The last link of a wafer robot ends in a turning hub. On it we need a plate that carries the fork's base, which lies flat on top and swings slightly to be aimed.

Datum: hub axis, y toward the fork.

Below: the hub's round top, 50 mm across with a 32 mm bearing bore, four M3 threads on a 42 mm circle, the first at 45°, and 3 mm dowels on that circle at 0° and 165°, standing 4 mm high. Within the bore a washer, 23.5 mm across, stands 2.8 mm above the hub's top and does not turn with it. The plate has to press on a bearing shim, 28 mm inside and 31.9 outside. The arm passes 1 mm below the plate if the plate drops 1 mm round the hub.

Above: eight M4 clamping screws at x ±24 and ±36, y ±28; a 3 mm pivot dowel at (36,0); an M3 cam screw at (−29,0).

The load is 1 kg at y 308. The hand passes an opening 180 mm wide. Clean room; 200 yearly.

The top must stay flat for the fork base to slide on, and the joint to the hub must not shift. I mill the plate from 6061, 84 × 70 × 5 mm, and bore the hub's seat and ream the dowel holes in one set-up.

The seat is 50 mm across and 1 mm deep. Inside it a 29 mm hole clears the washer and leaves a ledge that presses on the shim.

The hub's screws sit in counterbores 2 mm deep, so low button heads stay below the top face. Two millimetres of plate remain under them. The hub's dowels, at 4 mm high in the 4 mm of plate over the seat, would end level with the top face, and one slightly long would lift the fork base. So I ask the hub's designer to have them pressed in until only 3.8 mm stands, before the plate goes on. They then end 0.2 mm below the top face. The dowels are 8 mm long, so 4.2 mm goes into the hub, and its holes need reaming 4.5 mm deep.

The clamping threads go straight into the plate. In front of the hub the plate is weakest at the forward row: 9.81 × 0.28 = 2.7 N m on a section 68 mm wide net and 5 mm thick, about 10 MPa.

The pivot dowel is pressed in at the edge, 65 mm from the cam's screw, so a small cam movement gives a fine angle. The front corners are chamfered 4 mm.

The part in CadQuery (millimetres):

```python
"""Arm end plate."""

import math
import cadquery as cq


def polar(radius, *angles):
    return [(radius * math.cos(math.radians(a)), radius * math.sin(math.radians(a))) for a in angles]


def bolt_circle(diameter, count, start=0):
    return polar(diameter / 2, *(start + 360 * k / count for k in range(count)))


def grid(xs, ys):
    return [(x, y) for x in xs for y in ys]


def both(size, middle=0):
    return middle - size, middle + size


CLEARANCE = {2: 2.4, 3: 3.4, 4: 4.5, 5: 5.5, 6: 6.6}
COUNTERBORE = {2: 4.4, 3: 6.5, 4: 8, 5: 10, 6: 11}
DOWELS = {"Dowel": (4, 10), "Fork pin": (3, 10), "Pivot dowel": (3, 8), "Pusher dowel": (2.5, 8)}  # ISO 2338: diameter, length
PRESS = 0.02
SLIP = 0.01
HUB_D = 50
HUB_SEAT = 1
HUB_LEDGE = 29
HUB_SCREWS = bolt_circle(42, 4, 45)
HUB_DOWELS = polar(21, 0, 165)
HAND_W = 84
HAND_BACK = 35
HAND_T = 5
HAND_CORNER = 4
HAND_SCREWS = grid(both(36) + both(24), both(28))
FORK_PIVOT = (36, 0)
FORK_CAM = (-29, 0)


def reamer(pin, pressed=False):
    """The size of a dowel's hole."""
    return round(DOWELS[pin][0] + (-PRESS if pressed else SLIP), 2)


def hand_plate(front):
    return (
        cq.Workplane("XY")
        .center(0, (front - HAND_BACK) / 2)
        .rect(HAND_W, front + HAND_BACK)
        .extrude(HAND_T)
        .edges("|Z and >Y")
        .chamfer(HAND_CORNER)
    )


plate = (
    hand_plate(HAND_BACK)
    .faces(">Z").workplane(origin=(0, 0, HAND_T))
    .pushPoints(HAND_SCREWS).hole(4)
    # the seat on the wrist hub
    .faces("<Z").workplane(origin=(0, 0, 0))
    .cboreHole(HUB_LEDGE, HUB_D, HUB_SEAT)
    .faces(">Z").workplane(origin=(0, 0, HAND_T))
    .pushPoints(HUB_SCREWS).cboreHole(CLEARANCE[3], COUNTERBORE[3], 2)
    .pushPoints(HUB_DOWELS).hole(reamer("Pivot dowel"))  # the hub's dowels are to stand 3.8 high, 0.2 short of the top face
    # the fork base's pivot and cam
    .pushPoints([FORK_PIVOT]).hole(reamer("Pivot dowel", pressed=True))
    .pushPoints([FORK_CAM]).hole(3)
)

result = plate
```
